- Closes one end of a dredge's auger head and carries the auger's bearing.
- Datum: auger axis; x back along the ladder, y up.
- Bearing unit, 143 mm square, outside: four M14 on a 111 mm square turned 17°. The 50 mm journal must enter from the front.
- Wheel arm: two M12 at radius 175, 30° apart, set from 20° to 60° below x in 10° steps.
- Motor guard, one end only: M12 at radius 126, at 125, 161, 233, 269 and 305°, and at (26, 172).
- Hood of 3 mm sheet, its outside 218 mm behind and above the axis, with bends of 148 mm outside radius about (70, 70), (70, -70) and (-70, 70). After the last two, of 40° and 30°, it ends in 50 mm flats.
- The ladder's arm, a 50 x 100 mm tube, carries this end. It comes from inboard at 50° to the plate and is welded to the inner face just behind the hood, from y = -50 to 50.
- Knives sweep radius 200. At ladder slopes of 15 to 51° the plate must not reach below them.
- Loads: 5.6 kN at the bearing, 3.3 kN at radius 180, 35° above x, from the motor's torque. The latter comes at the guard's end only, 84 mm out from the plate, on a 40 mm post welded there.
- 24 a year, in sludge.

Everything at this end of the head hangs on one plate, and there is no reaching behind it for nuts. I make it 12 mm S235, thick enough to tap M12 and M14 directly. It is laser-cut, then drilled and tapped.

A 56 mm slot runs forward and 17 degrees down from the axis, so the finished auger slides in between welded plates. The bearing unit, turned to the same angle, bridges the slot.

Eight M12 threads at 10 degree spacing give the wheel arm its five settings. The rear lower corner extends to hold them, while the front lower edge is cut back. At working slopes the whole edge stays above the knives' lowest point.

Behind and above, the outline stands 17 mm outside the hood's two long flats for a fillet weld, and the ledge behind takes the arm's weld too. At the hood's upper rear bend and at its front end 11 mm are left and at the lower bend 6 mm, still enough for a 3 mm fillet. Both ends use the same plate, so the guard's six threads stay empty on one.

The model, in build123d:

```python
"""End plate. x points back along the ladder, y up. Its lower edge stays above the knives' cut, and the auger's journal enters by the slot."""

from math import cos, radians, sin, sqrt
from build123d import *

END_PLATE_T = 12
SLOT_W = 56
SLOT_ANGLE = 17
UNIT_BOLTS = 111
TORQUE_ANGLE = 35
SHIELD_LEGS = (140, 20)
SHIELD_BOLT_R = 126
SHIELD_BOLT_ANGLES = (90, 126, 198, 234, 270)
KNIFE_R = 200
WHEEL_ANGLE = 25
QUADRANT_R = 175
QUADRANT_STEP = 10
QUADRANT_HOLES = 8
ARM_SPAN = 30
ARM_SET = WHEEL_ANGLE - QUADRANT_STEP / 2  # the middle of the arm's two bolts; the wheel's axle stands half a step lower
X = Vector(1, 0, 0)


def ring(pcd, count, start=0):
    return [(pcd / 2 * cos(radians(start + 360 * k / count)), pcd / 2 * sin(radians(start + 360 * k / count))) for k in range(count)]


UNIT_BOLT_AT = ring(UNIT_BOLTS * sqrt(2), 4, 45 + SLOT_ANGLE)
QUADRANT_AT = [X.rotate(Axis.Z, ARM_SPAN / 2 - ARM_SET - k * QUADRANT_STEP) * QUADRANT_R for k in range(QUADRANT_HOLES)]
SHIELD_BOLT_AT = [Vector(SHIELD_LEGS[0] - 20, SHIELD_BOLT_R), *[X.rotate(Axis.Z, angle) * SHIELD_BOLT_R for angle in SHIELD_BOLT_ANGLES]]

with BuildPart() as part:
    with BuildSketch():
        Polygon((235, -90), (235, 130), (130, 235), (-110, 235), (-205, 175), (-140, -100), (-60, -138), (30, -195), (163, -220), align=None)
        fillet(vertices(), 20)
        with Locations(X.rotate(Axis.Z, SLOT_ANGLE) * -KNIFE_R / 2):
            SlotCenterToCenter(KNIFE_R, SLOT_W, SLOT_ANGLE, mode=Mode.SUBTRACT)
    extrude(amount=END_PLATE_T)
    with Locations(*UNIT_BOLT_AT):
        Hole(7)
    with Locations(*QUADRANT_AT, *[bolt.rotate(Axis.Z, TORQUE_ANGLE) for bolt in SHIELD_BOLT_AT]):
        Hole(6)

result = part.part
```
